Background: a drone's outrunner motor sits on a round pod. One fixed piece must hold the stator and both shaft bearings in line. Heights are from the pod's top face.
- Pod: 88 mm diameter; M3 screws come up through it at 39.5 mm radius, at 45° and every 90° after.
- Stator: 30 mm bore, 18 mm high, underside at 17 mm, bonded on.
- Bearings: two 6901 (12 x 24 x 6 mm), undersides at 8 and 31 mm. Their outer rings are pressed in, and the lower one takes thrust upward.
- The spinning magnet ring, 88.6 mm in diameter, comes down to 14 mm. The bell's hub, 15.6 mm across, starts at 37 mm; around it the bell's underside is at 38.5 mm.
- Three 12 AWG motor leads pass up at 25.5 mm radius, at 0°, through a grommet for a 14 mm hole.
- 133 N thrust, 5 N m peak torque, 4,600 rpm.
- Every gram sits at the end of an arm. Wet. Need: 6,000 a year.

Both bearing seats and the stator's seat have to share one axis, so this is a turned part in 6061-T6, which also carries the stator's heat down to the pod.

A central tube, 29.96 mm outside, slips into the stator with just enough room for adhesive. The stator rests on a 34 mm shoulder at 17 mm. The bearing seats are 23.99 mm, bored from each end. Between them the bore drops to 21 mm, which gives each outer ring a 1.5 mm shoulder; the lower one takes the 133 N of thrust.

The rim is 88 mm across to match the pod and 11 mm high, 3 mm below the spinning ring. It needs full depth only at the four screws, which are tapped M3. The middle is hollowed to leave a 3 mm deck, and four curved pockets, 9 mm wide and 8 mm deep, thin the rim to 2 mm between the screws. The 14 mm lead hole goes through the deck.

The model, in CadQuery:

```python
"""Stator carrier."""

import math
import cadquery as cq

POD_D = 88
MOTOR_SCREW_R = 39.5
MOTOR_SCREW_D = 3
STATOR_Z = 17
STATOR_BORE = 30
CARRIER_H, CARRIER_DECK, CARRIER_BORE = 11, 8, 70
RIM_POCKET_R, RIM_POCKET_W, RIM_POCKET_HALF = 37.5, 9, 32
BEARING_D = 24
BEARING_W = 6
BEARING_ZS = (8, 31)
CARRIER_TOP, SEAT_D = BEARING_ZS[1] + BEARING_W, BEARING_D - 0.01  # sealed 6901 bearings in M7 seats
PHASE_X, PHASE_HOLE_D = 25.5, 14


def radial(radius, angle, side=0):
    c, s = math.cos(math.radians(angle)), math.sin(math.radians(angle))
    return radius * c - side * s, radius * s + side * c


MOTOR_SCREWS = [radial(MOTOR_SCREW_R, 45 + 90 * k) for k in range(4)]
CARRIER_OUTSIDE = [(STATOR_BORE / 2 - 0.52, CARRIER_TOP), (STATOR_BORE / 2 - 0.02, CARRIER_TOP - 0.5), (STATOR_BORE / 2 - 0.02, STATOR_Z), (STATOR_BORE / 2 + 2, STATOR_Z),
                   (STATOR_BORE / 2 + 2, CARRIER_H), (POD_D / 2 - 1, CARRIER_H), (POD_D / 2, CARRIER_H - 1), (POD_D / 2, 0)]
CARRIER_LOWER = [(CARRIER_BORE / 2, 0), (CARRIER_BORE / 2 - 1, CARRIER_DECK), (BEARING_D / 2 + 0.3, CARRIER_DECK), (SEAT_D / 2, CARRIER_DECK + 0.3),
                 (SEAT_D / 2, BEARING_ZS[0] + BEARING_W), (BEARING_D / 2 - 1.5, BEARING_ZS[0] + BEARING_W)]
CARRIER_UPPER = [(BEARING_D / 2 + 0.3, CARRIER_TOP), (SEAT_D / 2, CARRIER_TOP - 0.3), (SEAT_D / 2, BEARING_ZS[1]), (BEARING_D / 2 - 1.5, BEARING_ZS[1])]


def rim_pockets():
    inner, outer = RIM_POCKET_R - RIM_POCKET_W / 2, RIM_POCKET_R + RIM_POCKET_W / 2
    pockets = cq.Workplane("XY")
    for k in range(4):
        middle = 90 * k
        start, end = middle - RIM_POCKET_HALF, middle + RIM_POCKET_HALF
        pockets = (
            pockets.moveTo(*radial(outer, start))
            .threePointArc(radial(outer, middle), radial(outer, end))
            .threePointArc(radial(RIM_POCKET_R, end, RIM_POCKET_W / 2), radial(inner, end))
            .threePointArc(radial(inner, middle), radial(inner, start))
            .threePointArc(radial(RIM_POCKET_R, start, -RIM_POCKET_W / 2), radial(outer, start))
            .close()
        )
    return pockets.extrude(CARRIER_DECK)


carrier = (
    cq.Workplane("XZ")
    .polyline(CARRIER_OUTSIDE + CARRIER_LOWER + CARRIER_UPPER[::-1])
    .close()
    .revolve(360, (0, 0, 0), (0, 1, 0))
    .cut(rim_pockets())
    .copyWorkplane(cq.Workplane("XY", origin=(0, 0, CARRIER_H)))
    .pushPoints(MOTOR_SCREWS)
    .hole(MOTOR_SCREW_D)
    .pushPoints([(PHASE_X, 0)])
    .hole(PHASE_HOLE_D)
)

result = carrier
```
